We need the piece that ties a front arm of the drone to its frame, one left and one right, 200 a year. Datum (left side): where the arm's line, seen from above, crosses the shell's flat outer face, midway between the decks; x outward, y rearward. Heights count from there; the arm itself lies 5 mm higher. The decks are 84 mm apart, with M4 screws at (−19, 49.2) and (−19, −17.3). The arm's block is 46 mm wide. Its back face stands 46 mm out, square to a line swung 40 degrees toward the nose. It has four M4 threads at ±12 across and ±20 high, and two 3 mm dowels 18.5 to one side at ±11 high; left and right arms use the same block. Cables need a 24 mm way through the middle. A lamp with an M4 stud sits 33 below it. The shell is held by 3.5 mm screws at y ±51, ±33 high, in bosses that stand 0.2 mm proud of its face. The arm lifts with 80 N, 322 mm beyond the block's face.

One constant section can do all of this: a web for the block, two walls back to the deck screws, and flanges that lie on the shell. I mill it from 6061, 42 mm deep from each end, with inside corners of 5.5 mm radius so that a stout cutter can reach.

The section is the same upward and downward, so a left bracket turned over is a right one. The block isn't turned with it, so the web has four dowel holes, of which two are used, and a lamp thread above and below.

The load is small for this depth: at the nearer deck screw, 80 N x 371 mm over two 2 mm walls, 84 mm deep, gives 6.3 MPa. The web is 4 mm, for screw heads and dowels. The walls end in 9 mm bosses with M4 threads 10 mm deep at both ends. The flanges are 3 mm thick and reach 58 mm each way, 7 mm past the shell's screws.

CAD program (build123d, mm):

```python
"""Front bracket."""

import functools
import math
from build123d import *

PITCH = {3: 0.5, 4: 0.7, 5: 0.8}
CLEAR = {2.2: 2.6, 2.9: 3.3, 3: 3.4, 3.5: 3.9, 4: 4.5, 5: 5.5}
BAY_H = 84
TAIL_Y = 246
FRONT_HALF = 80
REAR_HALF = 96
ROOTS = {
    "front": dict(at=(FRONT_HALF, -144), heading=0, skew=-40, stand=46, flange=58, tube=280),
    "side": dict(at=(REAR_HALF, 138), heading=0, skew=15, stand=18, flange=45, tube=320),
    "tail": dict(at=(0, TAIL_Y), heading=90, skew=0, stand=18, flange=45, tube=280),
}
BRACKET_W, BRACKET_WEB, BRACKET_WALL, BRACKET_R = 46, 4, 2, 5.5
FLANGE_GAP = 0.2
FLANGE_T = 3
FLANGE_EDGE = 7
FLANGE_SCREW_Z = 33
BRACKET_FOOT_IN, BRACKET_FOOT_D, BRACKET_THREAD = 19, 9, 10
BRACKET_CABLE_D = 24
STATUS_LAMP_Z = 33
BLOCK_BOLT_Y = 12
BLOCK_BOLT_Z = 20
DOWEL_Y = 18.5
DOWEL_Z = 11
DOWEL_SLIP = 3.03
X = Vector(1, 0, 0)
Z = Vector(0, 0, 1)
UP = (Align.CENTER, Align.CENTER, Align.MIN)
SIDES = (1, -1)


def polar(r, angle, z=0):
    return Vector(r * math.cos(math.radians(angle)), r * math.sin(math.radians(angle)), z)


def boss(at, way, d, length, mode=Mode.ADD):
    with Locations(Plane(at, z_dir=way)):
        Cylinder(d / 2, length, align=UP, mode=mode)


def hole(at, way, d, depth):
    boss(at, way, d, depth, Mode.SUBTRACT)


def tapped(at, way, d, depth):
    """A blind thread, with its core drilled three pitches deeper."""
    hole(at, way, d, depth)
    hole(at, way, d - PITCH[d], depth + 3 * PITCH[d])


def corners(builder, inside):
    """The inside (or outside) corners of the sketch being drawn."""
    face, found = builder.faces()[0], []
    for corner in face.vertices():
        covered = sum(face.is_inside(Vector(corner) + polar(0.05, 10 * k + 3)) for k in range(36))
        if covered > 19 if inside else covered < 17:
            found.append(corner)
    return found


def point(place, *at):
    return (place * Pos(*at)).position


def heading(place, way):
    return point(place, Vector(way)) - place.position


def web(kind):
    """The face of a bracket that takes the root block, in the bracket's coordinates."""
    return Rot(0, 0, ROOTS[kind]["skew"]) * Pos(ROOTS[kind]["stand"], 0)


def bracket_feet(kind):
    skew, y = math.radians(ROOTS[kind]["skew"]), BRACKET_W / 2 - BRACKET_WALL + BRACKET_FOOT_D / 2
    return [(-BRACKET_FOOT_IN, s * y / math.cos(skew) - BRACKET_FOOT_IN * math.tan(skew)) for s in SIDES]


def flange_screws(kind):
    return [(s * (ROOTS[kind]["flange"] - FLANGE_EDGE), t * FLANGE_SCREW_Z) for s in SIDES for t in SIDES]


BLOCK_BOLTS = [(s * BLOCK_BOLT_Y, t * BLOCK_BOLT_Z) for s in SIDES for t in SIDES]
DOWEL_HOLES = [(s * DOWEL_Y, t * DOWEL_Z) for s in SIDES for t in SIDES]  # a bracket serves either way up
FAR = 700


@functools.cache
def bracket_section(kind):
    """Web, two walls that end in screw bosses, and the flanges that lie on the shell."""
    root, skew = ROOTS[kind], math.radians(ROOTS[kind]["skew"])
    foot_y = BRACKET_W / 2 - BRACKET_WALL + BRACKET_FOOT_D / 2
    with BuildSketch() as section:
        with Locations((FLANGE_GAP + FLANGE_T / 2, 0)):
            Rectangle(FLANGE_T, 2 * root["flange"])
        with Locations(web(kind)):
            Rectangle(FAR, BRACKET_W - 2 * BRACKET_WALL, mode=Mode.SUBTRACT)
            Rectangle(BRACKET_WEB, BRACKET_W, align=(Align.MAX, Align.CENTER))
            for s in SIDES:
                with Locations((0, s * (BRACKET_W - BRACKET_WALL) / 2)):
                    Rectangle(root["stand"] + (BRACKET_FOOT_IN - s * foot_y * math.sin(skew)) / math.cos(skew), BRACKET_WALL, align=(Align.MAX, Align.CENTER))
        with Locations(*bracket_feet(kind)):
            Circle(BRACKET_FOOT_D / 2)
        fillet(corners(section, inside=True), BRACKET_R)
    return section.sketch


@functools.cache
def root_bracket(kind):
    face = web(kind)
    with BuildPart() as bracket:
        extrude(bracket_section(kind), amount=BAY_H / 2, both=True)
        for x, y in bracket_feet(kind):
            for s in SIDES:
                tapped((x, y, s * BAY_H / 2), Z * -s, 4, BRACKET_THREAD)
        for y, z in flange_screws(kind):
            hole((0, y, z), X, CLEAR[3.5], FLANGE_GAP + FLANGE_T)
        for y, z in BLOCK_BOLTS:
            hole(point(face, 0, y, z), heading(face, -X), CLEAR[4], BRACKET_WEB + 1)
        for y, z in DOWEL_HOLES:
            hole(point(face, 0, y, z), heading(face, -X), DOWEL_SLIP, 2 * BRACKET_WEB)
        hole(face.position, heading(face, -X), BRACKET_CABLE_D, BRACKET_WEB + 1)
        if kind == "front":
            for s in SIDES:
                hole(point(face, 0, 0, s * STATUS_LAMP_Z), heading(face, -X), 4, BRACKET_WEB)  # tapped M4
    return bracket.part


result = root_bracket('front')
```
